Some air pads of a measuring machine are pressed on their guide by a sprung plunger with a ball end, and this part holds plunger and springs in the wall and sets their force, up to 450 N. From the ball's centre, the plunger has a collar 12.66 mm across from 6.5 to 10.5 mm, then a stem of 5.96 mm with a retaining clip whose near face is at 39.2 mm when the preload is right; the disc springs, 12.5 mm outside, 6.2 inside and 8 to 8.5 long when free, then fill 6.8 mm behind the collar. The walls are tapped M16 × 1 and begin 7 mm or more from the ball's centre, a locknut on their far side ends at 29 mm at most, the fitter must be able to read the squeeze from outside, and 2400 are needed a year.

Bore, guide and thread must share one axis or the plunger will bind, so all three are cut in one chucking from 303 bar.

The wide bore, 12.7 mm, guides the collar with 0.04 mm of play and houses the springs. It ends at 17.3 mm, where its floor takes their force. From there a 6 mm reamed bore guides the stem over 20.7 mm, more than three diameters. Outside, the M16 × 1 thread leaves about 1 mm of wall round the springs.

The outer end lies at 38 mm, so that at rest the clip holds the springs at 8 mm. With the springs correctly squeezed, the clip then stands 1.2 mm off that face, so a feeler gauge checks the preload without a force gauge.

Two flats, 13 mm apart and 4 mm long, take a spanner. They start at 34 mm, beyond every locknut, and the thread carries on between them, so the nut still screws on.

The part in CadQuery (millimetres):

```python
"""Preload sleeve."""

import cadquery as cq

LEAD_IN = 0.5
STUD_THREAD = 6.5
SLEEVE_M, SLEEVE_END, SLEEVE_BORE, SLEEVE_FLATS, SLEEVE_FLAT_L = 16, 38, 12.7, 13, 4
COLLAR_END = 10.5
PLUNGER_D = 6
STACK_L = 6.8

result = (
    cq.Workplane("XY", origin=(0, 0, STUD_THREAD))
    .circle(SLEEVE_M / 2)
    .extrude(SLEEVE_END - STUD_THREAD)
    .edges("%CIRCLE")
    .chamfer(LEAD_IN)
    .faces("<Z")
    .workplane(origin=(0, 0, STUD_THREAD))
    .cboreHole(PLUNGER_D, SLEEVE_BORE, COLLAR_END + STACK_L - STUD_THREAD)  # H7
    .faces(">Z")
    .workplane(origin=(0, 0, SLEEVE_END))
    .rarray(SLEEVE_FLATS + SLEEVE_M, 1, 2, 1)
    .rect(SLEEVE_M, SLEEVE_M)
    .cutBlind(-SLEEVE_FLAT_L)
)
```
